- The larger part of the magnetic core of a 9 kVA, 50 Hz transformer, 230 V to 64 V. A straight yoke closes it at one end.
- Two equal coils in series, side by side, each with 50 primary turns at 115 V. They are wound beforehand, and the core is put together through them.
- Each coil is 179 mm long and builds up 25 mm outward from the core all round. The two need about 10 mm of air between them.
- Datum: centre of the closed core. Clamping bolts in insulating sleeves of 10.8 mm outside diameter pass through this part at x = -120, y = ±60; the yoke is centred on x = +120.
- Stands in a fan-drawn air stream; continuous duty.
- 60 a year.

Flux sets the section. At 1.5 T each limb needs 115 / (4.44 x 50 x 50 x 1.5) = 0.0069 m² of steel. A limb of 60 x 120 mm has 0.0072 m², which is just enough once the insulation between sheets is taken off.

The core goes into finished coils, so the part is a U, 240 x 180 mm, with its back as wide as the limbs to carry the same flux. The window is 60 mm wide for two builds of 25 mm and the air between. It is 180 mm long, 1 mm more than the coils.

Solid steel would heat up by eddy currents, so the U is stacked from 0.5 mm laminations of M400-50A, cut by laser. They are laced through the coils, every other U turned end for end with its yoke strip, so that the joints overlap at the corners, then clamped and varnished. The model shows the U as if all its sheets lay one way, with a plain butt joint at x = +90. Two 11 mm holes in the back's corners take the sleeved bolts.

The model, in CadQuery:

```python
"""Core."""

import cadquery as cq

CORE_L = 300
CORE_W = 180
CORE_H = 120
LIMB = 60
CORE_HOLE = 11
YOKE_X, LIMB_Y = (CORE_L - LIMB) / 2, (CORE_W - LIMB) / 2
SIDES = (-1, 1)

result = (
    cq.Workplane("XY")
    .box(CORE_L - LIMB, CORE_W, CORE_H)
    .translate((-LIMB / 2, 0, 0))
    .cut(cq.Workplane("XY").box(CORE_L - 2 * LIMB, CORE_W - 2 * LIMB, CORE_H))
    .cut(
        cq.Workplane("XY", origin=(0, 0, -CORE_H / 2))
        .pushPoints([(-YOKE_X, s * LIMB_Y) for s in SIDES])
        .circle(CORE_HOLE / 2)
        .extrude(CORE_H)
    )
)
```
